Side wall of a welded robot column; 150 a year. Datum: the column's vertical axis and the floor, x pointing ahead.

It stands on a foot at 365 mm and ends under a cap at 3,279 mm. Welded to its inner face are a back plate with its rear at x = -200, a web from x = 63 to 69, and a rail bar whose front is at x = 195. Bellows frames start at x = 210, and the wall must stay behind them.

With an equal wall opposite, it carries 4 kN m of bending from the arm. It also needs openings, given as (x, height): an M16 lifting ring at (40, 2660), where a thick pad is welded behind; M32 cable elbows at (-130, 470) and (-30, 3235); and a grommet for a 44 mm hole at (38, 1866). The air is dry and dusty.

One flat plate of S235, laser-cut with all its holes, does the job and welds readily to its neighbours.

It is 400 mm deep, from x = -200 to 200. At the back it ends flush with the back plate; in front it stands 5 mm past the rail bar, which gives the weld a corner, and stays 10 mm behind the bellows frames.

At 6 mm, the two walls have a section modulus of 2 × 6 × 400²/6 = 320,000 mm³. The bending of 4 kN m then gives 12.5 MPa, so the holes do no harm and the depth serves stiffness.

The lifting ring's stud passes a plain 17 mm hole, since 6 mm is too thin for its thread; the pad behind takes that. The cable elbows get 32.5 mm holes for their lock nuts. The long edges are broken by 0.3 mm, as a plate 2.9 m long fits no tumbler.

The model, in CadQuery:

```python
"""Left side. Lies flat on its inner face: x points ahead from the column's axis, and y is the height above the floor."""

import cadquery as cq

EDGE_BREAK = 0.3  # plates too large for the tumbler have their cut edges broken at the bench

HUB_Z = 235
HUB_H = 60
COVER_T = 30
GEAR_BEARING_Z = HUB_Z + HUB_H
DISC_T = 20
DISC_Z = GEAR_BEARING_Z + COVER_T
FOOT_T = 20
COLUMN_Z = DISC_Z + DISC_T + FOOT_T
CAP_Z = 3279
COLUMN_D = 400
WALL = 6
CONDUIT_ENDS = [(-130, 470), (-30, 3235)]
ELBOW_GLAND = 32
HOIST = (40, 2660)
CHAIN_HOLE = (38, 1866, 44)


def make_right_side():
    return (
        cq.Workplane("XY", origin=(0, COLUMN_Z, 0))
        .box(COLUMN_D, CAP_Z - COLUMN_Z, WALL, centered=(True, False, False))
        .edges("|Y")
        .chamfer(EDGE_BREAK)
        .faces(">Z")
        .workplane(origin=(0, 0, WALL))
        .pushPoints([HOIST])
        .hole(17)
    )


side = (
    make_right_side()
    .faces(">Z")
    .workplane(origin=(0, 0, WALL))
    .pushPoints(CONDUIT_ENDS)
    .hole(ELBOW_GLAND + 0.5)
    .pushPoints([CHAIN_HOLE[:2]])
    .hole(CHAIN_HOLE[2])
)

result = side
```
